Rear end of a hand-held water gun's grip, fitted for good. Datum: the water pipe's axis; x = 0 at the grip's end face, rearward positive.
- Grip, polypropylene: end face 22 mm wide, z = -15 to 20, round-ended; its dry opening is 17 mm wide, z = -12.5 to 17.5.
- Water pipe: an 8.5 mm spigot from x = 0.8 to 4.3, with an 8.5 x 1.5 O-ring against a 10.7 mm shoulder.
- Hose fitting: G1/4, on the axis; nose 11 mm across, 10 mm long from its 17 mm flange; O-ring 13 x 2 under the flange.
- Wire loop, 1.2 mm: swings about x = 10.5, z = 3. Its arms lie at y = ±11.6, with ends turned in to y = ±8.2. It must stop 35° from its latched position, which leans 17° from upright.
- Lever: strikes from below with 26 N at x = 9.4, z = -15.
- Water at 1.5 bar; proof 4.5 bar. 2,000 a year.

This end piece joins pipe, hose, loop and lever stop within 16 mm of length. Moulded polypropylene welds to the grip and suits pure water.

A 3 mm lip enters the grip's opening, with 0.3 mm a side to melt. Proof pressure on the 10.9 mm pipe socket pushes with 42 N. The melted band, about 79 x 1.4 mm, carries that at 0.4 MPa.

The socket leaves 1.2 mm for the pipe's 1.5 mm O-ring, a 20% squeeze. At the hose end a recess 1.6 mm deep squeezes the 2 mm ring by as much. The fitting's nose lands on a floor 10 mm in, so it can be done up tight.

Above and below the port the body is cored out, which leaves 1.8 mm round the thread. Its sides stay solid, 4.4 mm thick by the thread and about 6 mm by the pipe's tip, and will sink unless the mould is packed for long enough. Behind a narrower waist, a collar 22 mm wide takes the lever's blow and the loop's ends, in 1.4 mm cross holes. These are countersunk for the wire's bends. Two side jaws of the mould form waist and holes. A small rib on one side stops the loop.

The model, in build123d:

```python
"""Butt. The brief's datum lies at x = 88, z = 57 here; the axes point the same way."""

from build123d import *

X, Y, Z = Vector(1, 0, 0), Vector(0, 1, 0), Vector(0, 0, 1)
CUT, SIDES = Mode.SUBTRACT, (-1, 1)
PORT_DEPTH = 9
GUN_THREAD = 13.16
GRIP = [(3, 16, 37, 70), (26, 20.5, 37.5, 71.5), (45, 22, 41, 74), (60, 22.5, 42, 76.5), (75, 22.5, 42.5, 78.5), (88, 22, 42, 77)]  # x, width, low, high
GRIP_ROOM = [(31, 15.5, 45.5, 69), (62, 16.4, 45, 73.9), (88, 17, 44.5, 74.5)]
BUTT = [GRIP[-1], (96, 19.5, 43.5, 71.5), (95, 22, 42, 73), (104, 22, 42, 73)]  # the waist, then the collar
INLET_Z = 57
FITTING_GLAND = (18, 1.6)
FITTING_NOSE, FITTING_DEPTH = 11, 10  # the fitting's nose lands on the port's floor
PIPE_BORE = (4.6, 5.8)
PIPE_TIP = 8.5
PIPE_SHOULDER = 88.8
PIPE_END = 92.3
WELD_LIP = (3, 1.3)  # how far the welded lip enters the grip's opening, and how far its hollow is inset from that opening
MELT = 0.3  # the interference of the lip's shear joint, which melts away
GLAND_DEPTH = 1.2
LOOP_PIVOT = (98.5, 60)
LOOP_LEAN = 17
LOOP_WIRE = 1.2
LOOP_HALF = 11.6
LOOP_END = 8.2
LOOP_FREE = 35  # where a rib on the -Y side stops it


def at(point, way=Z, x=None):
    """The place at a point whose z axis points that way."""
    return Plane(point, x_dir=x, z_dir=way).location


def turned(*profile):
    """A profile of (diameter, z) corners, revolved about z."""
    with BuildPart() as part:
        with BuildSketch(Plane.XZ):
            Polygon([(d / 2, z) for d, z in profile], align=None)
        revolve(axis=Axis.Z)
    return part.part


def lofted(rows, plane=Plane.YZ, ruled=False):
    """A body through round-ended sections: rows of (station, width, from, to)."""
    with BuildPart() as part:
        for station, width, low, high in rows:
            with BuildSketch(plane.offset(station)), Locations((0, (low + high) / 2)):
                SlotOverall(high - low, width, rotation=90)
        loft(ruled=ruled)
    return part.part


def along_inlet(*profile):
    """A profile of (diameter, x) corners, revolved about the inlet's axis."""
    return at(Z * INLET_Z, X, Y) * turned((0, profile[0][1]), *profile, (0, profile[-1][1]))


def weld_lip(mouth, *steps):
    """Rows within the grip's opening, from steps of (depth, inset)."""
    station, width, low, high = mouth
    return [(station - depth, width - 2 * inset, low + inset, high - inset) for depth, inset in steps]


LIP_OUTSIDE = (WELD_LIP[0], 0.15), (1.8, 0.05), (1.4, -MELT), (0, -MELT)  # a pilot, then the step that shears and melts
LIP_INSIDE = WELD_LIP, (0, WELD_LIP[1])


def butt_room():
    """The dry hollow round the port's boss, and the socket in which the pipe's O-ring seals."""
    start, end, gland = BUTT[0][0], BUTT[-1][0], PIPE_TIP + 2 * GLAND_DEPTH
    with BuildPart() as room:
        add(lofted(weld_lip(GRIP_ROOM[-1], *LIP_INSIDE) + [(BUTT[2][0], 14.1, 46, 69.7), (end - 3.5, 13.8, 46.2, 69.5)], ruled=True))
        add(along_inlet((GUN_THREAD + 3.4, start), (GUN_THREAD + 4, end)), mode=CUT)
        add(along_inlet((gland + 1, start), (gland, PIPE_SHOULDER + 0.2), (gland, PIPE_END - 1.2), (PIPE_TIP + 0.2, PIPE_END - 1.2), (PIPE_TIP + 0.1, PIPE_END + 0.2)))
    return room.part


def butt_port():
    """G1/4, with a recess that holds the O-ring and a floor against which the fitting is done up tight."""
    end, (recess, depth) = BUTT[-1][0], FITTING_GLAND
    floor = end - FITTING_DEPTH
    return along_inlet((PIPE_BORE[0], PIPE_END + 0.2), (PIPE_BORE[0], floor), (FITTING_NOSE + 0.3, floor), (FITTING_NOSE + 0.3, end - PORT_DEPTH),
                       (GUN_THREAD, end - PORT_DEPTH), (GUN_THREAD, end - depth), (recess, end - depth), (recess, end))


end, (x, z) = BUTT[-1][0], LOOP_PIVOT
with BuildPart() as butt:
    add(lofted(BUTT[2:]))
    fillet(butt.faces().sort_by(Axis.X)[-1].edges(), 1.5)
    add([lofted(BUTT[:2]), lofted(weld_lip(GRIP_ROOM[-1], *LIP_OUTSIDE), ruled=True)])
    with Locations(Pos(x, 0, z) * Rot(0, LOOP_LEAN - LOOP_FREE, 0) * Pos(LOOP_WIRE / 2 + 0.05, -LOOP_HALF - 1.2, -2)):
        Box(1.2, 3.2, 7, align=(Align.MIN, Align.MIN, Align.MAX))
    add([butt_room(), butt_port()], mode=CUT)
    with Locations([at((x, s * (LOOP_END - 0.6), z), Y * s) for s in SIDES]):
        add(turned((0, 0), (1.4, 0), (1.4, 2.5), (3, 3.5), (0, 3.5)), mode=CUT)  # countersunk for the wire's bend

result = butt.part
```
